Each stator tooth of a servo motor needs its end face insulated from the coil, at both ends of the stack: 480,000 pieces a year. Radii are from the motor's axis, heights from the stack's end.

The tooth is 4.1 mm wide and begins at radius 19.5. It has a 1.0 mm hole at radius 26.5. At radius 23 an interlock may stand 0.2 mm proud, 0.8 mm wide and 2.2 mm long radially. The coil's bottom layer is four turns side by side, each 1.38 mm over its enamel, from radius 20.5 to 26.05; the coil must not slip off either way. At one end a circuit ring, radius 19.5 to 26.8, has to be carried at height 6.6. At the other, a casting surrounds the piece: radius 27.7 up to height 1.5, then 27.2, closing by 1 degree. A 39 mm mandrel fills the bore during potting. The winding reaches 135 °C.

One moulding serves both ends, so there is one tool. PA6-GF30 stays stiff at winding temperature and fills thin walls. The flat underside is the parting plane.

The base is 4.1 mm wide, like the tooth, and 0.8 mm thick. It starts at radius 19.65, clear of the mandrel, and its outer corners reach 27.13, which leaves 0.57 mm to the casting. An ear 2.2 mm high at the inner edge and a post at radius 26.05 hold the four turns between them. The saddle under the wire is narrower, 2.6 mm, and 1.3 mm high, so the wire has room to bend round the tooth.

The post is 3.6 by 0.8 mm and ends at 6.6 mm, where the circuit ring rests on it. It stands 0.2 mm in from the rim because the casting narrows there; about 0.3 mm remains. A peg tapering from 0.94 to 0.86 mm finds the tooth's hole, and a pocket 0.3 mm deep clears the interlock.

CAD program (CadQuery, mm):

```python
"""Tooth insulator. It covers one end of the tooth on +y: an ear and a post keep the coil on its saddle."""

import math
import cadquery as cq

LOCK_L = 2.2
LOCK_W = 0.8
LOCK_H = 0.2
STATOR_BORE = 39
TOOTH_W = 4.1
LOCK_R = 23
SHOE_Y = 20.75
SHOE_SLOPE = 30
PEG_R, PEG_HOLE, PEG_L = 26.5, 1, 1.2
PAPER_T = 0.13
INSULATOR_BORE, INSULATOR_T = STATOR_BORE + 0.3, 0.8  # clear of the potting mandrel
SADDLE_W, SADDLE_H, EAR_T, EAR_H = 2.6, 1.3, 0.8, 2.2
POST_W, POST_T, POST_H = 3.6, 0.8, 6.6  # they carry the connection board
POST_SETBACK = 0.2  # from the insulator's rim, clear of the cast wall of the well
WIRE_D = 1.3
ENAMEL = 0.04
WIRE_PITCH = WIRE_D + 2 * ENAMEL
LOW = (True, True, False)


def tan(degrees):
    return math.tan(math.radians(degrees))


WIRE_Y = SHOE_Y + (PAPER_T + WIRE_PITCH / 2) * tan(SHOE_SLOPE)
POST_Y = WIRE_Y + 3.5 * WIRE_PITCH

inner, from_y = INSULATOR_BORE / 2, (True, False, False)
plate = cq.Workplane("XY", origin=(0, inner, 0)).box(
    TOOTH_W, POST_Y + POST_T + POST_SETBACK - inner, INSULATOR_T, centered=from_y
)
ear = cq.Workplane("XY", origin=(0, inner, 0)).box(TOOTH_W, EAR_T, EAR_H, centered=from_y)
saddle = cq.Workplane("XY", origin=(0, inner, 0)).box(
    SADDLE_W, PEG_R - inner, SADDLE_H, centered=from_y
)
post = (
    cq.Workplane("XY", origin=(0, POST_Y + POST_T / 2, INSULATOR_T))
    .rect(POST_W, POST_T)
    .extrude(POST_H - INSULATOR_T, taper=0.5)
)
peg = cq.Workplane(
    obj=cq.Solid.makeCone(
        PEG_HOLE / 2 - 0.07, PEG_HOLE / 2 - 0.03, PEG_L, pnt=cq.Vector(0, PEG_R, -PEG_L)
    )
)
lock = cq.Workplane("XY", origin=(0, LOCK_R, 0)).box(
    LOCK_W + 0.2, LOCK_L + 0.2, LOCK_H + 0.1, centered=LOW
)

result = plate.union(ear).union(saddle).union(post).union(peg).cut(lock)
```
